A motor's rear coil end, 53.4 mm across over its tape, needs an insulating guard against the earthed metal round it, a bore of 57 mm. Counted from the core's middle along the shaft, the core ends at 45 mm and the coil tips at 71 mm. Six leads, 3.5 mm across as a bundle, leave radially at 47 mm, toward a hole of 7.5 mm in the surrounding metal; the guard is slid on from the end before varnishing, works at up to 130 °C, and 3,000 are made a year.

Only 1.8 mm lies between the taped coil and the metal, so the guard is a thin tube: 55 mm outside with a 0.75 mm wall. It slides over the tape with 0.05 mm to spare all round and leaves 1 mm to the bore.

Paper is rolled on a mandrel, soaked in phenolic resin and cured. That gives a stiff, insulating tube without a mould, and the motor's varnish bonds it to the tape.

The tube starts at the core's end face and is 25.5 mm long. It ends 0.5 mm short of the coil tips, so the tips need their own clearance beyond it.

A 12 mm hole is centred on the leads at 47 mm. As that is 2 mm from the tube's edge, the hole becomes an open notch, 11 mm wide at its mouth and 8 mm deep, and the sleeve can be slid on past leads already in place.

The part in OpenSCAD (millimetres):

```openscad
// Rear sleeve.

$fn = 192;

LEAD_AT = [-45, 10.5];
CORE_L = 90;
SLEEVE_D = 55;
SLEEVE_T = 0.75;
SLEEVE_END = 70.5;
STATOR_X = 2; // the core sits this far toward the drive end
EXIT_Z = STATOR_X - LEAD_AT[0]; // where the leads pass the rear sleeve
EXIT_D = 12;
eps = 0.01;

module tube(d, wall, start, end) {
    translate([0, 0, start])
        linear_extrude(end - start)
            difference() {
                circle(d = d);
                circle(d = d - 2 * wall);
            }
}

module front_sleeve() {
    tube(SLEEVE_D, SLEEVE_T, CORE_L / 2, SLEEVE_END);
}

module sleeve() {
    difference() {
        front_sleeve();
        translate([0, SLEEVE_D / 2 + eps, EXIT_Z])
            rotate([90, 0, 0])
                cylinder(d = EXIT_D, h = EXIT_D + eps);
    }
}

sleeve();
```
